Each hand of a service robot has one fixed finger, which a moving thumb presses against and which also holds a stylus for lift buttons. Measured down from the end of the forearm tube, and sideways from its axis away from the thumb (mm), a metal blade 14 × 8 reaches down to 100 at x 8 to 22, with shoulders that end at 40 and 3.5 mm fillets under them; the thumb's pad meets the finger's 0.8 mm grip tape at x −5, at a depth of 166, with up to 27 N. The stylus has a 5 mm shank 20 mm long and stands at x 6 below the fingertip, at a depth of 174. People will touch the finger, and 40 a year are needed.

A rounded shape with a socket inside, 40 times a year: I sinter it in PA12 and paint it. The metal blade does the carrying, and the finger is a sleeve glued over it with 0.2 mm of room for glue.

The outside tapers from 37 × 40 mm at the root to 22 × 22 at the tip. Its gripping face lies at x −4, which leaves room for the tape. Below the blade's end the finger must carry itself: 27 N at 66 mm is 1.8 N m. There it is an oval of about 32 × 34 with 2 mm walls, and sees little over 1 MPa.

The upper part is hollow, with webs that tie the socket to the skin. The hollows are open at the root, so loose powder falls out. Below 150 mm the finger is solid, and a 5.4 mm hole takes the stylus. Pressing a button pushes the stylus's shoulder against the tip, so the glue needn't carry the push.

The part in FreeCAD (millimetres):

```python
"""Finger."""

import math
import FreeCAD as App
import Part
from FreeCAD import Vector

GLUE = 0.2  # bond line
COVER_WALL = 2
FINGER_SECTIONS = ((-174, -4, 18, 11, 2.6), (-104, -4, 28, 17, 2.8), (-41, -1, 36, 20, 2.8))
STYLUS_X = 6
STYLUS_SHANK = 5
BLADE = (8, 22, -100, 8)
TOE_FOOT = -40
FINGER_SOLID = -150
FAR = 700


def sin(angle):
    return math.sin(math.radians(angle))


def cos(angle):
    return math.cos(math.radians(angle))


def pad(x0, x1, y0, y1, start, end):
    """A box between two corners, from start to end along z."""
    return Part.makeBox(x1 - x0, y1 - y0, end - start, Vector(x0, y0, start))


def superellipse(angle, n):
    r = (abs(cos(angle)) ** n + abs(sin(angle)) ** n) ** (-1 / n)
    return r * cos(angle), r * sin(angle)


def oval_loft(sections, wall=0):
    """A limb's cover, lofted through ovals (z, inner x, outer x, half depth, fullness)."""
    wires = []
    for z, x0, x1, half, n in sections:
        points = [Vector((x0 + x1) / 2 + c * ((x1 - x0) / 2 - wall), s * (half - wall), z) for c, s in (superellipse(15 * k, n) for k in range(24))]
        curve = Part.BSplineCurve()
        curve.interpolate(Points=points, PeriodicFlag=True, Parameters=[float(k) for k in range(25)])
        wires.append(Part.Wire([curve.toShape()]))
    return Part.makeLoft(wires, True)


def finger_room(sections):
    """The hollow of a finger: two channels beside a web, open at the root."""
    hollow = oval_loft(sections, COVER_WALL)
    hollow = hollow.cut(pad(-FAR / 2, FAR / 2, -FAR / 2, FAR / 2, -FAR, FINGER_SOLID))
    return hollow.cut(pad(-FAR / 2, FAR / 2, -COVER_WALL / 2, COVER_WALL / 2, -FAR, 0))


x0, x1, end, t = BLADE
middle = (x0 + x1) / 2


def socket(more, start):
    return pad(x0 - more, x1 + more, -t / 2 - more, t / 2 + more, start, 0)


room = finger_room(FINGER_SECTIONS)
room = room.cut(socket(GLUE + COVER_WALL, end - COVER_WALL))
room = room.cut(pad(middle - COVER_WALL / 2, middle + COVER_WALL / 2, -FAR / 2, FAR / 2, end - COVER_WALL, 0))

part = oval_loft(FINGER_SECTIONS)
tip = min(part.Edges, key=lambda e: e.CenterOfMass.z)
part = part.makeFillet(3, [tip])
part = part.cut(room)
part = part.cut(socket(GLUE, end))
part = part.cut(pad(x0 - 4, x1 + 4, -t / 2 - GLUE, t / 2 + GLUE, TOE_FOOT - 4, 0))
part = part.cut(Part.makeCylinder(STYLUS_SHANK / 2 + GLUE, FINGER_SECTIONS[0][0] + 21 + FAR, Vector(STYLUS_X, 0, -FAR)))

result = part.removeSplitter()
Part.show(result)
```
